- Softens the first touch when a robot's base axis is driven slowly against its end stop during teaching.
- It sits on the slanted flank of a metal stop block. The flank is flat for 10.5 mm between rounded edges and stands about 16 mm clear of the base.
- A lug on the turning part arrives flat against the flank. It covers only the top 10 mm of the block's height.
- At the end of the normal range the lug is still 4 mm from the bare flank, and it must not touch anything there.
- The drive pushes with up to 300 N m at a lever of 111 mm. The block behind can carry this force.
- In a runaway the block is crushed and renewed, this piece included.
- Oil and coolant splash, 5 to 40 °C.
- One for each direction: 1,000 a year.

The push is up to 300 / 0.111 = 2,700 N. On a face of about 100 mm² that is 27 MPa, too much for soft rubber to carry as a spring. So the pad is there for the knock only, and the block behind it stops the arm. But the lug reaches the block through the pad, so a full push goes through the rubber too, and can split it or tear it off its glue. The block holds without it. After such a push the pad must be looked at, and a damaged one replaced.

A pad for the knock only can be thin. At 2 mm it leaves 2 mm of air to the lug at the end of the normal range. The pad is 10 mm long, which fits the 10.5 mm flat, and 10 mm high, which matches the part of the flank that the lug covers. Its corners are rounded to 2 mm.

Nitrile stands up to oil and coolant. The shape is a plain outline, so it is laser-cut from 2 mm sheet, and it is glued on.

The model, in OpenSCAD:

```openscad
// Stop pad.

$fn = 96;

STOP_PAD = [10, 10, 2];
corner_radius = 2;

module oblong(width, height, radius) {
    offset(r = radius)
        square([width - 2 * radius, height - 2 * radius], center = true);
}

linear_extrude(height = STOP_PAD[2])
    oblong(STOP_PAD[0], STOP_PAD[1], corner_radius);
```
